In a two-stage air actuator this piston lifts with its own air thrust and also passes the spring's force down to the valve. The cylinder's floor is the datum. The bore is 23.7 mm up to 4.1 mm above the floor and widens from there to 24.2 mm at 4.9 mm. The floor, 3.4 mm thick, has a 5.2 mm hole. When shut, the part stands on a button at 12.2 mm below the floor. A fixed partition with a 5.2 mm hole lies from 6.2 to 10.0 mm above, and the upper piston bears down at 12.4 mm. Control air up to 8.3 bar comes from above on the axis and must be led under this piston and under the upper one, whose underside is at 10.9 mm. The space between this piston and the partition is vented. Loads are 260 N down when shut and up to 440 N up when open, from air and gas together; travel is 0.5 mm. 5,000 a year.

It is one turned piece of 6061-T6: a 23.58 mm rim 3.8 mm thick, with a 5.08 mm rod below and a hub of the same diameter above. When shut, the rim hangs 0.9 mm over the floor, so the spring's force goes to the button and none to the housing.

O-ring grooves lie in the rim, in the rod within the floor's hole, and in the hub within the partition. The rings stay in their bores over the 0.5 mm travel. When open, the rim's groove reaches 4.3 mm above the floor, 0.2 mm into the widening, but the middle of its ring is no higher than about 3.55 mm and still seals in the straight bore.

A 1.5 mm drilling from the top carries the air. Two 1 mm cross holes let it out, one 0.7 mm below the rim and one level with the upper piston's underside. The weakest section is the hub's groove, 3.5 mm across less the drilling, or 7.9 mm². There 440 N gives 56 MPa, well within 6061-T6.

The model, in build123d:

```python
"""Lower piston. Its origin is on the axis at the rim's underside, 0.9 mm above the cylinder's floor when shut."""

from math import radians, tan
from build123d import *

AIR_PLAY = 0.12  # on the diameter of the actuator's sliding pieces; anodising takes up a third of it
POINT = 140  # drill point angle
BEAD_Z = 34
STROKE = 0.5  # opens 8.3 mm2 over the crest of the valve's seat, Cv about 0.22
CREST_D = 6.2
SEAT_RISE = 0.1
FOIL_T = 0.1
PLIES = 2
BUTTON_H = 8
BUTTON_R = 50
SHUT_DOME = SEAT_RISE - CREST_D**2 / (8 * BUTTON_R)  # shut, the button's crown pinches the diaphragm's plies on the seat's crest
HOUSING_Z = 43.6
SOCKET_H = 7.4
FLOOR_Z = 10.8
STEP_Z = 17
LOWER_BORE, UPPER_BORE, STEM_BORE = 23.7, 25.2, 5.2  # two stages, 876 mm2: 362 N at 60 psig
AIR_WAY = 1.5
RIM_SEAL = {"cord": 1.5, "width": 2, "depth": 1.3, "stretch": 0.1}  # 13% squeeze
STEM_SEAL = {"cord": 1, "width": 1.4, "depth": 0.85, "stretch": 0}  # 15% squeeze
SEALS = {LOWER_BORE: RIM_SEAL, UPPER_BORE: RIM_SEAL, STEM_BORE: STEM_SEAL}
PISTON_T, PISTON_GAP, DISC_T, RIM_BREAK = 3.8, 0.9, 3.8, 0.2
POCKET_H = 1.5
FEED_D, FEED_DROP = 1, 0.7  # cross holes that let the air out just under each piston
BONNET_Z = BEAD_Z + PLIES * FOIL_T
BUTTON_Z = BONNET_Z + SHUT_DOME
LOWER_Z = HOUSING_Z + FLOOR_Z + PISTON_GAP
DISC_Z = HOUSING_Z + STEP_Z
UPPER_Z = DISC_Z + DISC_T + PISTON_GAP
STEM_D = STEM_BORE - AIR_PLAY
ROD_L = LOWER_Z - BUTTON_Z - BUTTON_H
LOWER_H = UPPER_Z + POCKET_H - LOWER_Z
ROD_SEAL_Z = -PISTON_GAP - (FLOOR_Z - SOCKET_H) / 2
HUB_SEAL_Z = DISC_Z - LOWER_Z + (DISC_T - STROKE) / 2
FEED_ZS = (-FEED_DROP, UPPER_Z - LOWER_Z)
AIR_WAY_END = -FEED_DROP - FEED_D
ON_BASE = (Align.CENTER, Align.CENTER, Align.MIN)


def half_section(*corners):
    """The section of a turned piece, from (diameter, height) corners."""
    Polygon(*[(d / 2, z) for d, z in corners], align=None)


def rims(piece, *corners):
    """The round edges at the given (diameter, height) corners."""
    return [edge for edge in piece.edges().filter_by(GeomType.CIRCLE) for d, z in corners
            if abs(edge.radius - d / 2) < 0.001 and (edge.arc_center - Vector(0, 0, z)).length < 0.001]


def point_length(d):
    return d / 2 / tan(radians(POINT / 2))


def drilled(mouth, along, d, depth):
    """A hole that ends in the drill's point."""
    with Locations(Plane(mouth, z_dir=along)):
        Cylinder(d / 2, depth, align=ON_BASE, mode=Mode.SUBTRACT)
        with Locations((0, 0, depth)):
            Cone(d / 2, 0, point_length(d), align=ON_BASE, mode=Mode.SUBTRACT)


def seal_groove(bore, z):
    """The groove, in a half section, for an O-ring that seals in this bore."""
    with Locations((bore / 2, z)):
        Rectangle(2 * SEALS[bore]["depth"], SEALS[bore]["width"], mode=Mode.SUBTRACT)


rim = LOWER_BORE - AIR_PLAY
with BuildPart() as piston:
    with BuildSketch(Plane.XZ):
        half_section((0, -ROD_L), (STEM_D, -ROD_L), (STEM_D, 0), (rim, 0), (rim, PISTON_T), (STEM_D, PISTON_T),
                     (STEM_D, LOWER_H), (0, LOWER_H))
        seal_groove(STEM_BORE, ROD_SEAL_Z)
        seal_groove(LOWER_BORE, PISTON_T / 2)
        seal_groove(STEM_BORE, HUB_SEAL_Z)
    revolve(axis=Axis.Z)
    chamfer(rims(piston, (STEM_D, -ROD_L), (rim, 0), (rim, PISTON_T), (STEM_D, LOWER_H)), RIM_BREAK)
    drilled((0, 0, LOWER_H), (0, 0, -1), AIR_WAY, LOWER_H - AIR_WAY_END)
    with Locations(*[Location((0, 0, z), (0, 90, 0)) for z in FEED_ZS]):
        Hole(FEED_D / 2)

result = piston.part
```
